Please design the cover that closes the control chamber of a 3 in diaphragm deluge valve. We need 1,200 a year.

Datum: centre of the joint face, z away from the valve body.
- The body's flange is 208 mm square over its rounded bolt corners, and its sides bulge to a 115 mm radius. Four M16 bolts stand at x, y = ±84.
- A rubber diaphragm, squeezed to 3.5 mm, lies between the flanges. It rests in a dish 136 mm across in the body.
- When the valve opens, the diaphragm turns inside out into the cover. The steel disc in its middle, bare over 76 mm, must stop with its face at z = 20.5.
- A 1/2 NPT port on the axis faces outward at z = 49. Our tap needs a 19 mm hole.

Water is at 17.2 bar, tested at 25.8. The rubber must meet no sharp edge.

The cover is a pressure dome, a clamp and a stop in one, so it is a ductile iron sand casting. The joint face, chamber bore, pads, bolt seats and port are machined, and the outside is painted.

The chamber is bored to 140 mm, 14.5 mm deep, with a 5 mm round at its mouth for the rubber to bend over. Above it the inside rises as a shallow dome of about 159 mm radius. With a wall of 8 mm at the crown, the test stress there is 2.58 × 159 / (2 × 8) = 26 MPa.

Four 16 mm pads at x, y = ±20 end at z = 20.5. Their outer edges lie 36.3 mm from the axis, inside the disc's bare 38 mm radius, so they touch steel and not rubber.

The flange is 15.5 mm thick under the bolts. A rib over the dome ends in a block at the middle of two sides, and stiffens the flange between the bolts. The central boss gives the port its thread length.

The model, in CadQuery:

```python
"""Valve cover."""

import math

import cadquery as cq

PIPE_D, PIPE_CORE, MAKEUP = 21.3, 19, 12  # 1/2 NPT
SPARE = 3  # thread beyond the makeup
FLANGE_R = 115
FLANGE_HALF = 104
BOLT_AT = 84
BLEND = 5
CHAMBER_D = 140
DISH_D = 136
DISH_DEEP = 18
DIAPHRAGM_T = 4
SQUEEZED_T = 3.5
PLATE_T = 6
LIFT = 32
COVER_T = 15.5
DOME_R = 86.5
DOME_H = 37.5
DOME_WALL = 8
BOSS_H = 49
BOLT_HOLE = 17.5
SPOT_D = 32
PAD_AT, PAD_D, COVER_RIM, CHAMBER_DEEP = 20, 16, 5, COVER_T - 1  # the diaphragm's stops, the round that it bends over, and the bore that it swells into
PADS = [(i * PAD_AT, j * PAD_AT) for i in (-1, 1) for j in (-1, 1)]
PAD_H = LIFT - DISH_DEEP + DIAPHRAGM_T + PLATE_T - SQUEEZED_T
COVER_PORT, LUG_AT, LUG_H, BLOCK_AT = BOSS_H - DOME_H + DOME_WALL + 2, 76, DOME_H - 4, FLANGE_R - 11
BOLTS = [(i * BOLT_AT, j * BOLT_AT) for i in (-1, 1) for j in (-1, 1)]


def rods(d, low, high, points, taper=0):
    """Round bars along Z."""
    return (
        cq.Workplane("XY", origin=(0, 0, low))
        .pushPoints(points)
        .circle(d / 2)
        .extrude(high - low, taper=taper)
    )


def flange_outline():
    side, middle = FLANGE_HALF, FLANGE_HALF + 3
    points = [(middle, 0), (side, side), (0, middle), (-side, side),
              (-middle, 0), (-side, -side), (0, -middle), (side, -side)]
    return (
        cq.Sketch()
        .polygon(points + points[:1])
        .vertices("not (>X or <X or >Y or <Y)")
        .fillet(FLANGE_HALF - BOLT_AT)
        .reset()
        .circle(FLANGE_R)
        .clean()
    )


def dome(rim, low, high):
    """A solid dome, level at its top."""
    edge, rise = rim - 0.5, high - low
    radius = (edge**2 + rise**2) / (2 * rise)
    half = math.atan2(rise, edge)
    middle = (radius * math.sin(half), high - radius * (1 - math.cos(half)))
    return (
        cq.Workplane("XZ")
        .moveTo(0, high)
        .lineTo(0, 0)
        .lineTo(rim, 0)
        .lineTo(edge, low)
        .threePointArc(middle, (0, high))
        .close()
        .revolve(360, (0, 0, 0), (0, 1, 0))
    )


def make_cover_outside():
    cover = cq.Workplane("XY").placeSketch(flange_outline()).extrude(COVER_T + 2, taper=1.5)
    cover = cover.union(dome(DOME_R + 0.5, COVER_T, DOME_H))
    foot = cq.selectors.BoxSelector(
        (-DOME_R, -DOME_R, COVER_T), (DOME_R, DOME_R, COVER_T + 3), boundingbox=True
    )
    cover = cover.edges(foot).fillet(4 * BLEND)

    for x, d, low, high, draft in (
        (0, 52, DOME_H - 8, BOSS_H, 10),
        *((side * LUG_AT, 39, COVER_T, LUG_H, 4) for side in (-1, 1)),
    ):
        cover = cover.union(rods(d, low, high, [(x, 0)], taper=draft))
        reach = d / 2 + 1
        foot = cq.selectors.BoxSelector(
            (x - reach, -reach, low), (x + reach, reach, high - 1), boundingbox=True
        )
        cover = cover.edges(foot).fillet(3)
    cover = cover.edges(">Z").fillet(2)

    block = cq.Sketch().rect(67, 23).vertices().fillet(3)
    for side in (-1, 1):
        cover = cover.union(
            cq.Workplane("XY", origin=(0, side * BLOCK_AT, 0))
            .placeSketch(block)
            .extrude(24, taper=1.5)
        )

    # the rib's section, then its slope
    rib = (
        cq.Workplane("XZ")
        .polyline([(-6.5, 5), (6.5, 5), (4, BOSS_H - 2), (-4, BOSS_H - 2)])
        .close()
        .extrude(DOME_R + 10, both=True)
    )
    slope = (
        cq.Workplane("XZ")
        .polyline([(0, 0), (DOME_R + 10, 0), (DOME_R + 9, 23), (20, BOSS_H - 3), (0, BOSS_H - 3)])
        .close()
        .revolve(360, (0, 0, 0), (0, 1, 0))
    )
    return cover.union(rib.intersect(slope))


def make_cover_core():
    core = dome(DISH_D / 2, CHAMBER_DEEP, DOME_H - DOME_WALL)
    return core.cut(rods(PAD_D, PAD_H, DOME_H, PADS, taper=-5))


r = CHAMBER_D / 2
chamber = (
    cq.Workplane("XZ")
    .moveTo(0, -1)
    .lineTo(r + 2 * COVER_RIM, -1)
    .lineTo(r + 2 * COVER_RIM, 0)
    .lineTo(r + COVER_RIM, 0)
    .tangentArcPoint((-COVER_RIM, COVER_RIM))
    .lineTo(r, CHAMBER_DEEP)
    .lineTo(0, CHAMBER_DEEP)
    .close()
    .revolve(360, (0, 0, 0), (0, 1, 0))
)

cover = (
    make_cover_outside()
    .cut(make_cover_core())
    .cut(rods(BOLT_HOLE, 0, COVER_T, BOLTS))
    .cut(rods(SPOT_D, COVER_T, DOME_H, BOLTS))
    .cut(chamber)
)

# An NPT port, drilled deeper as it breaks through.
cover = cover.cut(rods(PIPE_D, BOSS_H - MAKEUP - SPARE, BOSS_H + 2, [(0, 0)]))
cover = cover.cut(rods(PIPE_CORE, BOSS_H - COVER_PORT, BOSS_H, [(0, 0)]))

result = cover
```
